- Snaps a ladder's safety hook shut and keeps it there.
- It sits round the hook's 6 mm pin, in a space 17.6 mm long between a fixed lug and the hook.
- Fixed seat: a flat steel face 10.9 mm above the pin's axis.
- Moving seat: the hook's rear edge, upright when shut, 10.6 mm behind the axis. The hook is 3 mm thick.
- Motion: the hook swings 30 degrees to open.
- Fingers open it by pushing up about 19 mm behind the axis. That should take between 5 and 15 N.
- Several openings a week for years, in damp air.
- 60,000 a year.

The hook turns on a pin, so a torsion coil round that pin needs no extra room or anchor. In 1.4 mm spring wire at 4.3 mm mean radius, ten and a bit turns give about 830 N·mm per full turn. Fitted 60 degrees wound up, it holds the hook with 138 N·mm, which is about 7 N at the fingers. Opening adds 30 degrees and brings the torque to 207 N·mm and the wire to roughly 870 MPa, moderate for spring steel. With so many turns, the torque rises only by half over the swing.

The coil is 16.3 mm long and fits the 17.6 mm space. Its inside is 7.2 mm, so it can tighten without gripping the pin.

One leg rises at 30 degrees to the flat face. The other runs down at 45 degrees to the hook's rear edge, where its last 5 mm turns across the 3 mm thickness so that it can't slip off. Zinc plating keeps off rust, and baking afterwards guards the wire against hydrogen cracking.

The model, in FreeCAD:

```python
"""Latch spring, drawn as fitted with the hook shut, 60 degrees wound up.

Coil it in 10.1 turns, 7.3 mm inside, with its legs 135 degrees apart and not the 75 drawn; coiled as drawn, it would not hold the hook.
The pin's axis is z; y points up and x to the rear.
"""

import math

import FreeCAD as App
import Part
from FreeCAD import Vector

TREAD_D = 260
TREAD_H = 32
PAN_T = 0.6
RECESS = 1
CURL_R = 1.5
NOSE, PIVOT_DROP, LINK_ARM = 54, 17, 150  # front pivot of the tread that carries the hook: behind its nose, under its rim, ahead of its rear pivot
Z_FOOT = 12
Z_BEHIND = 19
LATCH_RISE = 3
LATCH_LIFT = 30
PLATE_T = 1.5
PLATE_GAP = 21
SPRING_WIRE, SPRING_R, SPRING_PITCH, SPRING_COILS = 1.4, 4.3, 1.45, 10
SPRING_LEGS = (30, -45)
SPRING_BEND = 2.1
SPRING_HOOK = 5
FLOOR_Z, CURL_Z = PIVOT_DROP - RECESS, PIVOT_DROP - TREAD_H + CURL_R
Z_TOP = FLOOR_Z - PAN_T
LATCH_BACK = (
    (TREAD_D - NOSE - LINK_ARM - Z_BEHIND - Z_FOOT - CURL_R) * math.cos(math.radians(LATCH_LIFT))
    + (CURL_Z - LATCH_RISE) * math.sin(math.radians(LATCH_LIFT))
    - CURL_R
)  # the hook's rear edge; lifted, it meets the tread's curled lower edge
PLATE_TOP = Z_TOP - LATCH_RISE


def spring_line():
    """The wire's middle: a leg that bears on the latch plate, the coil, and a leg that hooks behind the latch."""
    up, down = (Vector(math.cos(math.radians(angle)), math.sin(math.radians(angle)), 0) for angle in SPRING_LEGS)
    turns = SPRING_COILS + (SPRING_LEGS[1] - SPRING_LEGS[0] + 180) / 360
    helix = Part.makeHelix(SPRING_PITCH, SPRING_PITCH * turns, SPRING_R)
    helix.Placement = App.Placement(
        Vector(0, 0, SPRING_WIRE - PLATE_GAP / 2), App.Rotation(Vector(0, 0, 1), SPRING_LEGS[0] + 90)
    )
    coil = helix.Edges[0]
    first, last = coil.valueAt(coil.FirstParameter), coil.valueAt(coil.LastParameter)
    tip = first + up * ((PLATE_TOP - PLATE_T - SPRING_WIRE / 2 * up.x - first.y) / up.y)
    knee = last + down * ((LATCH_BACK + SPRING_WIRE / 2 - last.x) / down.x)
    bend_start = knee - down * SPRING_BEND
    bend_middle = knee + (Vector(0, 0, 1) - down) * (SPRING_BEND * (1 - math.sqrt(0.5)))
    bend_end = knee + Vector(0, 0, SPRING_BEND)
    return Part.Wire(
        [
            Part.LineSegment(tip, first).toShape(),
            coil,
            Part.LineSegment(last, bend_start).toShape(),
            Part.Arc(bend_start, bend_middle, bend_end).toShape(),
            Part.LineSegment(bend_end, knee + Vector(0, 0, SPRING_HOOK)).toShape(),
        ]
    ), tip, up * -1


path, tip, along = spring_line()
profile = Part.Wire([Part.Circle(tip, along, SPRING_WIRE / 2).toShape()])
result = path.makePipeShell([profile], True, False)
Part.show(result)
```
